A small servo motor drives a robot's forearm by a toothed belt, and needs a mount by which the belt can be tensioned. Datum: the driven pulley's axis, in the plane of four pillar ends. The pillars have M5 threads, at 0 and 26 mm toward the motor and 43 mm to each side. The motor's axis is parallel, 52 mm away, and needs 2 mm of travel both ways. Its frame is 60 mm square, with a 50 mm pilot and four M5 on a 70 mm circle; it stands on the far side of the mount from the pillars, shaft toward them. The belt is hung on the 56 mm driven pulley first, by hand, from the motor's side; then the motor comes in 5 mm nearer to the axis. A cable tube, 27 mm across, sticks out along that axis. Everything enters by an opening that ends 86 mm from the axis and 54 mm to each side, with 34 mm corners. At peak the belt carries about 120 N. Dry, inside a housing. 300 a year.

The fitter has to see that the belt stays on the large pulley while the motor comes in and is drawn out, so a full plate is out. I use a fork: two arms, each 16 mm wide, run to the pillars, with 70 mm free between them. The body starts 20 mm from the pulley's axis. With the motor 5 mm closer, that still clears the cable tube by 1.5 mm.

Each arm has two slots for M5 with 2 mm of travel each way. They guide the plate as it is drawn out to tension the belt, and the screws then clamp it.

It is laser cut from 5 mm S235 and zinc plated. Steel lets the motor's four M5 threads sit in the plate itself, with six turns each, so no nuts are needed where nobody can reach. The pilot hole is 50.3 mm.

The motor end is 64 mm square and ends 84 mm from the axis. The arms reach 51 mm to each side, so the plate passes the opening.

CAD program (build123d, mm):

```python
"""J4 motor plate. The driven pulley's axis runs along X at y = 262, z = 0, and the pillars end at x = -47; the motor's axis lies toward +Y, and its body on the +X side."""

import math
from typing import NamedTuple
from build123d import *

class Bore(NamedTuple):
    """A round cut along an axis, from its mouth in to its floor, with a lead-in chamfer."""
    axis: str
    d: float
    mouth: float
    floor: float
    lead: float = 0
    at: tuple = (0, 0)


class Holes(NamedTuple):
    """Holes of one size: "blind" or "through" threads, a "port" (a short thread, drilled on), "clear" (counterbored to seat), "sunk", "plain", or reamed for a "dowel"."""
    axis: str
    points: list
    size: float
    mouth: float
    end: float
    kind: str
    seat: float = None
    places: tuple = (Location(),)  # the pattern stands once at each


class Notches(NamedTuple):
    """Slots that are open to one side. ends: the centre of each one's round end, and the angle at which it runs out."""
    axis: str
    ends: list
    width: float
    length: float
    mouth: float
    floor: float


class Thread(NamedTuple):
    pitch: float
    drill: float
    clear: float
    head: float
    counterbore: float
    key: float


class Servo(NamedTuple):
    """A catalogue servo motor. plugs: (out, across, back, diameter) for power and encoder; leads: +1 toward the flange."""
    frame: float
    body: float
    cap: float
    pilot: float
    circle: float
    screw: float
    ear: float
    shaft: float
    shaft_length: float
    key: float
    plugs: tuple
    leads: int


def ring(count, radius, start=0, at=(0, 0)):
    return [polar(radius, start + 360 * k / count, at) for k in range(count)]


def polar(radius, angle, at=(0, 0)):
    return at[0] + radius * math.cos(math.radians(angle)), at[1] + radius * math.sin(math.radians(angle))


METRIC = {3: Thread(0.5, 2.5, 3.4, 5.5, 6.5, 2.5), 4: Thread(0.7, 3.3, 4.5, 7, 8, 3), 5: Thread(0.8, 4.2, 5.5, 8.5, 10, 4),
          6: Thread(1, 5, 6.6, 10, 11, 5), 8: Thread(1.25, 6.8, 9, 13, 16, 6), 10: Thread(1.5, 8.5, 11, 16, 17.5, 8),
          12: Thread(1.75, 10.2, 13.5, 18, 20, 10)}
DRILL_POINT, RUN_OUT, SUNK_HEAD = 140, 3, 2.24  # degrees; pitches drilled past a blind thread; ISO 10642 head over d
STOCK = 2.5
PORT_THREAD = 14
FOREARM_Y = 262
J4_SERVO = Servo(60, 108, 22, 50, 70, 5, 7, 14, 25, 5, ((37, 9, 90, 12), (37, -9, 116, 12)), 1)
PILLAR_POINTS = [(FOREARM_Y + u, z) for u in (0, 26) for z in (-43, 43)]
J4_PLATE_X = -47
J4_PLATE_SHEET = 5
BELT_SLIDE = 2
FORK_ARM = 16
BELT_CENTRES = 52
J4_MOTOR_AT = (FOREARM_Y + BELT_CENTRES, 0)
J4_MOTOR_TAPS = Holes("X", ring(4, J4_SERVO.circle / 2, 45, J4_MOTOR_AT), 5, J4_PLATE_X + J4_PLATE_SHEET, J4_PLATE_X, "through")


def spot(axis, along, u=0, v=0):
    """The point so far along an axis, at u and v on the other two."""
    return Vector({"X": (along, u, v), "Y": (u, along, v), "Z": (u, v, along)}[axis])


def revolved(axis, outline, at=(0, 0), edge=0):
    """A solid of revolution from (radius, along) corners; a third number rounds that corner."""
    face = Face(Wire.make_polygon([spot(axis, p[1], at[0] + p[0], at[1]) for p in outline]))
    for p in outline:
        if radius := (p[2] if len(p) > 2 else edge if p[0] else 0):
            face = face.fillet_2d(radius, [face.vertices().sort_by_distance(spot(axis, p[1], at[0] + p[0], at[1]))[0]])
    return Solid.revolve(face, 360, Axis(spot(axis, 0, *at), spot(axis, 1)))


def hole_outline(holes):
    way, r = math.copysign(1, holes.end - holes.mouth), holes.size / 2
    if holes.kind in ("through", "plain", "dowel"):
        return [(0, holes.mouth), (r, holes.mouth), (r, holes.end), (0, holes.end)]
    size = METRIC[holes.size]
    if holes.kind == "blind":
        core, drilled = size.drill / 2, holes.end + way * RUN_OUT * size.pitch
        return [(0, holes.mouth), (r, holes.mouth), (r, holes.end), (core, holes.end), (core, drilled), (0, drilled + way * core / math.tan(math.radians(DRILL_POINT / 2)))]
    if holes.kind == "port":
        core, tapped = size.drill / 2, holes.mouth + way * PORT_THREAD
        return [(0, holes.mouth), (r, holes.mouth), (r, tapped), (core, tapped), (core, holes.end), (0, holes.end + way * 0.6 * core)]
    r = size.clear / 2
    if holes.kind == "sunk":
        mouth = [(SUNK_HEAD * holes.size / 2, holes.mouth), (r, holes.mouth + way * (SUNK_HEAD * holes.size / 2 - r))]
    elif holes.seat is not None:
        mouth = [(size.counterbore / 2, holes.mouth), (size.counterbore / 2, holes.seat), (r, holes.seat)]
    else:
        mouth = [(r, holes.mouth)]
    return [(0, holes.mouth), *mouth, (r, holes.end), (0, holes.end)]


def machine(*features):
    """Cuts bores, spigots, holes and notches into the part that is being built."""
    for f in features:
        if isinstance(f, Holes):
            add([place * revolved(f.axis, hole_outline(f), p) for place in f.places for p in f.points], mode=Mode.SUBTRACT)
        elif isinstance(f, Notches):
            add([prism(f.axis, slot(at, polar(f.length, angle, at), f.width), f.mouth, f.floor) for at, angle in f.ends], mode=Mode.SUBTRACT)
        elif isinstance(f, Bore):
            r, way = f.d / 2, math.copysign(1, f.floor - f.mouth)
            mouth = [(r + f.lead, f.mouth), (r, f.mouth + way * f.lead)] if f.lead else [(r, f.mouth)]
            add(revolved(f.axis, [(0, f.mouth), *mouth, (r, f.floor), (0, f.floor)], f.at), mode=Mode.SUBTRACT)
        else:
            r, way = f.d / 2, math.copysign(1, f.shoulder - f.end)
            beyond = f.end - way * 4 * STOCK
            add(revolved(f.axis, [(0, beyond), (0, f.end), (r - f.lead, f.end), (r, f.end + way * f.lead), (r, f.shoulder), (f.clear / 2, f.shoulder), (f.clear / 2, beyond)], f.at), mode=Mode.SUBTRACT)


def across(axis, along, at=(0, 0)):
    """The sketch plane across an axis, with u and v as its x and y. Across Y it faces -y."""
    return Plane(spot(axis, along, *at), x_dir=spot(axis, 0, 1, 0), z_dir=spot(axis, -1 if axis == "Y" else 1))


def prism(axis, sketch, start, end, taper=0):
    """A sketch drawn in u and v, extruded along an axis."""
    plane, face, rise = across(axis, start), sketch.faces()[0], Vector(0, 0, abs(end - start))
    solid = Solid.extrude_taper(face, rise, taper) if taper else Solid.extrude(face, rise)
    return solid.transform_shape(plane.reverse_transform) if plane.z_dir.dot(spot(axis, end - start)) > 0 else solid.mirror(Plane.XY).transform_shape(plane.reverse_transform)


def oblong(width, height, corner=0, at=(0, 0)):
    with BuildSketch() as sketch:
        with Locations(at):
            RectangleRounded(width, height, corner) if corner else Rectangle(width, height)
    return sketch.sketch


def slot(start, end, width):
    with BuildSketch() as sketch:
        SlotCenterPoint([(a + b) / 2 for a, b in zip(start, end)], end, width)
    return sketch.sketch


def between(u0, u1, v0, v1, corner=0):
    return oblong(u1 - u0, v1 - v0, corner, ((u0 + u1) / 2, (v0 + v1) / 2))


def plate(axis, flat, start, thickness, *features):
    with BuildPart() as sheet:
        add(prism(axis, flat, start, start + thickness))
        machine(*features)
    return sheet.part


def j4_motor_plate_flat():
    (near, _), *_, (far, arm) = PILLAR_POINTS
    side = J4_SERVO.frame + 4
    with BuildSketch() as flat:
        add(between(near - 9, far + 9, -arm - FORK_ARM / 2, arm + FORK_ARM / 2))
        add(between(0, J4_MOTOR_AT[0] - side / 2, FORK_ARM / 2 - arm, arm - FORK_ARM / 2), mode=Mode.SUBTRACT)
        add(oblong(side, side, 0, J4_MOTOR_AT))
        fillet(vertices(), 5)
        with Locations(J4_MOTOR_AT):
            Circle(J4_SERVO.pilot / 2 + 0.15, mode=Mode.SUBTRACT)
        with Locations(*PILLAR_POINTS):
            SlotCenterToCenter(2 * BELT_SLIDE, METRIC[5].clear, mode=Mode.SUBTRACT)
    return flat.sketch


result = plate('X', j4_motor_plate_flat(), J4_PLATE_X, J4_PLATE_SHEET, J4_MOTOR_TAPS)
```
